We need the rails that run across a food kiosk's welded cabinet. Three lie under a steel deck and one stands lower down. The lower one and the front deck rail also hold an upright sheet wall.

Measure x from the cabinet's middle. The rail fits between two side rails, 30 mm square, whose inner faces are at x = ±508.5 and whose centres are level with it. The deck lies flush on the side rails' tops. The wall lies on the front face and is fixed at half height by 4.2 mm tapping screws at x = -490, -256, -160, 60 and 280.

The worst rail carries 350 N near its middle, from a freezer. Keep the sag under 2 mm. The space is indoors but damp. There are four in each kiosk, so 800 a year.

A weldable 30 mm square section matches the side rails, so deck and joints come out flush. I take S235 tube, 30 x 30 x 2, sawn to 1,017 and powder coated after welding.

At mid-span the moment is 350 x 1,017 / 4 = 89 N m. With a section modulus of about 1,860 mm³ that is 48 N/mm², far below the 235 yield. The sag is 350 x 1,017³ / (48 x 210,000 x 28,000) = 1.3 mm, inside the limit.

Five 3.2 pilot holes go through the front wall only, for the tapping screws. They sit at half height, on the neutral axis for vertical load, so they cost almost no strength. That lets all four rails be the same piece: the two that hold no wall simply keep their holes unused, and the saw and drill need one setting.

CAD program (build123d, mm):

```python
"""Cross rail."""

from build123d import *

RIGHT = (1, 0, 0)
BACK = (0, 1, 0)
UP = (0, 0, 1)
CUT = Mode.SUBTRACT
PILOT = 3.2
WIDTH = 1080
TUBE, TUBE_WALL, TUBE_R = 30, 2, 3  # square tube of all frames
SHELL_T = 1.5
HOOP_X = WIDTH / 2 - SHELL_T - TUBE / 2
INNER_X = HOOP_X - TUBE / 2
WALL_SCREW_XS = (-490, -256, -160, 60, 280)


def at(point, way=UP, across=None):
    """A place whose z points along way, and whose x points across."""
    return Location(Plane(point, across or (BACK if abs(way[0]) > 0.9 else RIGHT), way))


def rods(d, points, way, length, mode=Mode.ADD):
    with Locations(*[at(p, way) for p in points]):
        Cylinder(d / 2, length, align=(Align.CENTER, Align.CENTER, Align.MIN), mode=mode)


def holes(d, points, way, depth):
    rods(d, points, way, depth, CUT)


def tube_section(w=TUBE, h=TUBE, wall=TUBE_WALL, r=TUBE_R):
    with BuildSketch() as section:
        RectangleRounded(w, h, r)
        RectangleRounded(w - 2 * wall, h - 2 * wall, r - wall, mode=CUT)
    return section.sketch.face()


with BuildPart() as rail:
    extrude(Plane.YZ * tube_section(), amount=INNER_X, both=True)
    holes(PILOT, [(x, -TUBE / 2, 0) for x in WALL_SCREW_XS], BACK, TUBE_WALL)

result = rail.part
```
